Operators of a driverless carrier start and set it at one end, standing up, often in gloves. This part holds the touchscreen and three push buttons there and closes the opening in the body's skirt.

From the centre of that opening, which is 377 mm above the floor:
- The skirt is 3 mm sheet with a window of 340 x 225 mm and four 6.6 mm holes at ±188, ±100 mm.
- The touchscreen needs a cut-out of 192 x 138 mm. Its bezel is 204 x 145 mm, and it is clamped from behind.
- The buttons need 22.3 mm holes; their heads are 32 mm across and their nuts 26 mm across flats.

The hall is dusty, and things bump into the vehicle. No fixing should be removable from outside. Forty a year.

A flat plate does this without any folding: 410 x 250 mm of 6 mm S235, laser-cut and powder coated. It covers the window by 35 mm at the sides and 12.5 mm above and below. At 6 mm it is eight times as stiff as the 3 mm skirt, which makes up for the large cut-out.

The screen sits 24 mm below centre. That leaves room above it for the three buttons in a row, 103 mm apart and 91 mm above centre. Between bezel and button heads 26 mm remain, so a gloved finger on a button stays off the screen.

Standing up, though, nobody can work it. The screen's centre is 353 mm above the floor and the buttons are at 468 mm, while a standing adult's fingertips hang at about 650 mm. The buttons are thus some 180 mm too low, and as the opening ends at 490 mm, no other layout of this plate cures it. A hand unit that repeats screen and buttons and is held at about 1 m is therefore asked of the designer of the vehicle's controls. It works by radio: a cable would have to be plugged in down here, and could be torn off when the vehicle drives away. Each unit must be paired with one vehicle only, and its receiver must stay on while the vehicle is off, so that it can start it too. The radio must reach a few metres only, so that nobody starts a vehicle out of sight while someone is at work on it. This plate needs no change for it, but without the hand unit the vehicle can't be worked standing up.

The face has no screw holes. M5 studs are welded to its back before coating and pass through the skirt's four holes to nuts inside. Under each nut lies a washer, 10 mm across and 1 mm thick, with 1.7 mm of seat round the 6.6 mm hole: the nut's own bearing face can be as small as 6.9 mm, which would leave 0.15 mm. The studs are 12 mm long, as skirt, washer and a lock nut of up to 6.8 mm take 10.8 mm. The corners have a 3 mm radius.

The model, in OpenSCAD, is of the plate alone; studs, washers and nuts are bought:

```openscad
// Control panel.

$fn = 96;

PANEL_W = 410;
PANEL_H = 250;
PANEL_T = 6;
PANEL_Z = 377;
SCREEN_Z = 353;
BUTTON_Y = [-103, 0, 103];
BUTTON_Z = 468;
SCREEN_CUT_OUT = [192, 138];
BUTTON_HOLE = 22.3;  // IEC 60947-5-1 panel hole
CORNER_R = 3;

module rounded_rectangle(size, r) {
    offset(r = r)
        square([size[0] - 2 * r, size[1] - 2 * r], center = true);
}

// Holes along z, right through.
module holes(d, at) {
    for (p = at)
        translate(p)
            circle(d = d);
}

module control_panel() {
    linear_extrude(height = PANEL_T)
        difference() {
            rounded_rectangle([PANEL_W, PANEL_H], CORNER_R);
            translate([0, SCREEN_Z - PANEL_Z])
                rounded_rectangle(SCREEN_CUT_OUT, CORNER_R);
            holes(BUTTON_HOLE, [for (y = BUTTON_Y) [y, BUTTON_Z - PANEL_Z]]);
        }
}

control_panel();
```
